The frame of a winged corkscrew stands on a seat ring and guides a 10.7 mm stem that slides and turns on its vertical axis, while two arms 6 mm thick, but 6.4 mm at their 8 mm hubs, with toothed ends of 15.2 mm radius, swing on pins 18.7 mm either side of that axis and 93.8 mm above the table. The pins run front to back, 11.5 mm under the head, 3.9 mm thick but 2.9 mm over the last 2.25 mm; the ring has a 39 mm flange, 0.7 mm thick, on the table under the frame, and its sleeve, 37.25 mm across at the foot and 36.3 mm at its top, pushes up at a height of 13 mm with 590 N; a 45 degree flare on the stem's 10.8 mm neck must stop at a height of 109 mm; and the hanging arms pass 19.2 mm from the axis at a height of 34 mm. Each pin loads the frame with about 300 N, fingers must reach a 24 mm cork inside, wine and washing up must not stain it, and 100,000 are needed a year.

A guide, two pivots and a seat have to stay in line, so one zinc die casting carries them all, plated against wine and water. A long core from below hollows it. The wall is 1.8 mm at a height of 83 mm, where the hollow starts to close in to the guide, and 2.8 mm just above the shoulder, where the seat ring pushes.

Each ear is two cheeks 2.25 mm thick with a 7 mm slot at the pivot, made by a slide and so widening outward. The front cheek is drilled 4 mm and the rear one 3 mm for the stepped pins. The stem runs in an 11 mm bore, reamed because the core needs draft. Four ribs extend that bore down to 72 mm without a heavy solid neck. The rim of the bore at 109 mm stops the flare.

The upright skirt bends into a cone, which leaves room for the hanging arms. Windows about 24 mm wide, front and back, let finger and thumb hold the cork.

The part in CadQuery (millimetres):

```python
"""Body."""

import math
import cadquery as cq

base_d, rim_z, body_top = 40, 0.9, 109
belly_z, belly_r, cone_angle = 35.6, 290, 10.1  # the upright skirt bends into the cone
wall, shoulder_d = 1.8, 34.4  # the wall thickens down to the shoulder that takes the cork's pull
guide_d, guide_bottom, flare_bottom = 11, 93, 83  # bore that guides the stem
guide_foot, guide_lead, guide_rib_t = 72, 4, 1.4  # four ribs carry the bore further down
window_bottom, window_top, window_w, window_lean = 18, 60.5, 23.4, 9
window_top_r, window_corner_r, window_edge_r = 7.4, 9, 0.4
pivot_x, pivot_z = 18.7, 93.8
ear_t, ear_edge_r, ear_blend_r = 11.5, 1.2, 0.4
ear_corners = [(3, 106.9), (14, 103.3, 25), (36, 101.5, 9.4), (15.8, 72.2, 25), (13.7, 61), (3, 61)]
slot_bottom, slot_top = 64, 106
slot_w = 7  # at the pivot
die_draft, core_draft = 1.5, 1.2
cast_stock = 0.3  # a side at the wide end of a cored bore; the draft adds to it
seat_d, seat_top = 37, 13
band_top, seat_chamfer = 4, 0.4  # the body's cast bore is parallel up to here
pin_d = 4
tail_d = 3


def tan(degrees):
    return math.tan(math.radians(degrees))


def outline(corners):
    """A face through corners (x, y) or (x, y, radius)."""
    if sum(a[0] * b[1] - a[1] * b[0] for a, b in zip(corners, corners[1:] + corners[:1])) < 0:
        corners = corners[::-1]
    sketch = cq.Sketch().polygon([c[:2] for c in corners + corners[:1]])
    for x, y, radius in (c for c in corners if len(c) == 3):
        sketch = sketch.reset().vertices(cq.selectors.NearestToPointSelector((x, y, 0))).fillet(radius)
    return sketch.reset()


def cone_r(z):
    """The body's radius on its straight upper part."""
    return base_d / 2 - (z - belly_z) * tan(cone_angle)


def seat_r(z):
    """The radius of the body's bore for the seat ring, on its drafted part."""
    return seat_d / 2 - (z - band_top) * tan(core_draft)


def half_turn(part):
    """The part on the other side of the body."""
    return part.rotate((0, 0, 0), (0, 0, 1), 180)


def make_core():
    """The room inside the body as it is cast, with grooves for the four guide ribs."""
    guide_r = guide_d / 2 - cast_stock
    top_r, lead_z = guide_r - (body_top - guide_foot) * tan(core_draft), guide_foot - guide_lead
    belly_end = (cone_r(flare_bottom) - wall, flare_bottom)
    belly_mid = cq.Edge.makeTangentArc(
        cq.Vector(shoulder_d / 2, seat_top, 0), cq.Vector(-tan(core_draft), 1, 0), cq.Vector(*belly_end, 0)
    ).positionAt(0.5)
    room = (
        cq.Workplane("XZ")
        .moveTo(0, rim_z)
        .lineTo(seat_d / 2 + seat_chamfer, rim_z)
        .lineTo(seat_d / 2, rim_z + seat_chamfer)
        .lineTo(seat_d / 2, band_top)
        .lineTo(seat_r(seat_top), seat_top)
        .lineTo(shoulder_d / 2, seat_top)
        .threePointArc((belly_mid.x, belly_mid.y), belly_end)
        .lineTo(top_r, guide_bottom)
        .lineTo(0, guide_bottom)
        .close()
        .revolve(360, (0, 0, 0), (0, 1, 0))
    )
    ribs = (
        cq.Workplane("XY", origin=(0, 0, lead_z))
        .polarArray(base_d / 4, 45, 360, 4)
        .rect(base_d / 3, guide_rib_t)
        .extrude(guide_bottom - lead_z, taper=-core_draft)
    )
    bore = (
        cq.Workplane("XZ")
        .polyline([(0, lead_z), (guide_r + guide_lead, lead_z), (guide_r, guide_foot), (top_r, body_top), (0, body_top)])
        .close()
        .revolve(360, (0, 0, 0), (0, 1, 0))
    )
    return room.cut(ribs).union(bore)


def make_slot(reach=32):
    """The room between the cheeks of the right ear; it widens outward."""
    start = 2
    ends = []
    for x in (start, reach):
        grow = 2 * (x - pivot_x) * tan(core_draft)
        end = cq.Sketch().rect(slot_w + grow, slot_top - slot_bottom + grow + 0.4).vertices().fillet(0.5).reset()
        ends.append(end.moved(cq.Location(cq.Vector(0, 0, x - start))))
    return cq.Workplane("YZ", origin=(start, 0, (slot_top + slot_bottom) / 2)).placeSketch(*ends).loft()


def window_outline(depth):
    """The window's edge at a depth in front of the body's middle; it widens outward."""
    grow = depth * tan(core_draft)

    def on_arc(x, z, radius, angle):
        a = math.radians(angle)
        return x + (radius + grow) * math.cos(a), z + (radius + grow) * math.sin(a)

    corner = (window_w / 2 - window_corner_r, window_bottom + window_corner_r, window_corner_r)
    crown = (0, window_top - window_top_r, window_top_r)
    right = [on_arc(*corner, a) for a in (-90, (window_lean - 90) / 2, window_lean)]
    right += [on_arc(*crown, a) for a in (window_lean, (window_lean + 90) / 2)]
    left = [(-x, z) for x, z in right]
    return (
        cq.Workplane("XZ", origin=(0, -depth, 0))
        .moveTo(0, window_bottom - grow)
        .lineTo(*right[0])
        .threePointArc(right[1], right[2])
        .lineTo(*right[3])
        .threePointArc(right[4], (0, window_top + grow))
        .threePointArc(left[4], left[3])
        .lineTo(*left[2])
        .threePointArc(left[1], left[0])
        .close()
        .val()
    )


def on_cone(edge):
    """Whether an edge runs on the cone's surface, within the height of the ears."""
    return all(
        ear_corners[-1][1] < p.z < ear_corners[0][1] and abs(math.hypot(p.x, p.y) - cone_r(p.z)) < 0.01
        for p in edge.positions([0, 0.5, 1])
    )


def make_body_outside():
    """The cone with its ears and windows, before it is cored."""
    ear = (
        cq.Workplane("XZ")
        .placeSketch(outline(ear_corners))
        .extrude(ear_t / 2, taper=die_draft)
        .faces("<Y")
        .edges()
        .fillet(ear_edge_r)
        .mirror("XZ", union=True)
    )
    window = cq.Workplane(
        obj=cq.Solid.makeLoft([window_outline(0), window_outline(base_d / 2 + 1)])
    ).mirror("XZ", union=True)
    profile = outline(
        [(0, rim_z), (base_d / 2, rim_z, 0.4), (base_d / 2, belly_z, belly_r), (cone_r(body_top), body_top, 0.5), (0, body_top)]
    )
    return (
        cq.Workplane("XZ")
        .placeSketch(profile)
        .revolve(360, (0, 0, 0), (0, 1, 0))
        .union(ear)
        .union(half_turn(ear))
        .edges()
        .filter(on_cone)
        .fillet(ear_blend_r)
        .cut(window)
        .edges()
        .filter(lambda e: abs(e.Center().y) > 12)  # the windows' outer edges
        .fillet(window_edge_r)
    )


slot = make_slot()
body = (
    make_body_outside()
    .cut(make_core())
    .cut(slot)
    .cut(half_turn(slot))
    .cut(cq.Workplane("XY").circle(guide_d / 2).extrude(body_top + 1))
)
for d, depth in ((pin_d, ear_t), (tail_d, -ear_t)):  # front cheeks, rear cheeks
    pins = cq.Workplane("XZ").pushPoints([(pivot_x, pivot_z), (-pivot_x, pivot_z)]).circle(d / 2).extrude(depth)
    body = body.cut(pins)

result = body
```
